- Closes the cable openings in the steel floor of a switchgear cabinet, against damp and vermin from the trench below.
- The floor has 21 holes of 60 mm in one row: three to each of seven bays, 100 mm apart, with bays 325 mm wide. The first bay's middle hole lies 162.5 mm from the floor's left end.
- A 4 mm slit joins the three holes of each bay. It keeps steel from closing round a single phase at 630 A, and must not be bridged by steel. It has to be covered too.
- Cables are 32 to 40 mm thick. Their size is known only on site, where the fitter works with hand tools.
- Room under the floor: 22 mm high, and 2,271 mm long between its end skirts.
- It carries no cable weight.
- One per cabinet, 120 cabinets a year.

The cable size isn't known when the cabinet leaves the works, so this part has to be finished with a knife on site. EPDM sheet, 3 mm thick, can be cut by hand and closes round the cable.

It is one strip, 2,245 x 90 mm, glued under the floor. Twenty-one separate grommets would leave the slits between the holes open. The strip covers holes and slits together, and as rubber it doesn't close the magnetic path that the slits interrupt.

The 90 mm width leaves 15 mm to glue on each side of a 60 mm hole. The strip stops 13 mm short of the floor's end skirts, clear of their bends.

On each cable's axis there is only a 4 mm hole. It marks the centre and gives the knife a start, and the fitter opens it to suit his cable. The strip is laser cut from flat sheet, so it needs no mould.

The part in CadQuery (millimetres):

```python
"""Gland sheet."""

import cadquery as cq

BAY = 325
BAYS = 7
WIDTH = BAY * BAYS
MID = BAY / 2
BAY_X = [k * BAY for k in range(BAYS)]
GLAND_T = 3
BUSHING_PITCH = 100
CONES = [(k * BUSHING_PITCH, 0) for k in (1, -1, 0)]  # phases A, B, C
BUSHING_U = [MID + u for u, _ in CONES]

result = (
    cq.Workplane("XY")
    .moveTo(WIDTH / 2, 0)
    .rect(WIDTH - 30, 90)
    .extrude(GLAND_T)
    .workplane(origin=(0, 0, 0))
    .pushPoints([(x + u, 0) for x in BAY_X for u in BUSHING_U])
    .circle(2)  # opened to suit the cable
    .cutThruAll()
)
```
